Drives the two heel wheels of a toy robot's boot from a gear between them. Positions in mm from the boot's middle, plus toward the gear.
- Bearings: plastic bores, one 2.2 at −12.6 and widening to 2.5 at 3.0, the other 2.2 from 11.0 to 12.6
- Gear: nylon, bore 1.94, 3.2 wide, pressed on from the plus end; it must stop at 3.7 to 6.9
- Wheels: pressed on last, blind bores of 1.97 with their floors at ±16.3; tyres centred at ±15.05
- Torque: 55 mN m with the motor stalled
- Load: 16 N on each wheel when the robot's head is pressed
- Dry rooms; must not rust from damp hands
- Two per robot, 200,000 a year

Bores and wheel floors give a 2 mm rod, 32.6 mm long. It is strong enough: 16 N at 2.45 mm outside the bearing bends it at 50 MPa, and the stalled motor twists it at 35 MPa. Plain low-carbon steel does, without hardening.

The gear needs a firm stop, or its place would depend on the press operator. A collar 3.2 mm across and 0.5 mm thick, from 3.2 to 3.7 mm, gives it one. The collar also stays 0.2 mm clear of the bearing's end. It is small enough to be upset from the wire on a cold header, which at 200,000 a year wastes no metal, where turning would cut the whole rod down from 3.2 mm bar.

Both ends have a 0.2 mm lead-in, so that they enter the wheels' bores without shaving them. Nickel plating keeps rust off.

The model, in CadQuery:

```python
"""Axle."""

import cadquery as cq

GEAR_PIN = 2
WHEEL_W = 3.5
WHEEL_X = 12.8
AXLE_COLLAR = (3.2, 0.5)
AXLE_GEAR_Z = -3.3
SPLIT_X = 7


def collared(d, length, lead, collar, start):
    """A rod along z with a lead-in at each end, and a collar from a height upward."""
    across, thick = collar
    rod = cq.Workplane("XY").circle(d / 2).extrude(length / 2, both=True).faces("|Z").edges().chamfer(lead)
    return rod.union(cq.Workplane("XY", origin=(0, 0, start)).circle(across / 2).extrude(thick))


def make_axle():
    return collared(GEAR_PIN, 2 * (WHEEL_X + WHEEL_W), 0.2, AXLE_COLLAR, SPLIT_X + AXLE_GEAR_Z - AXLE_COLLAR[1])


result = make_axle()
```
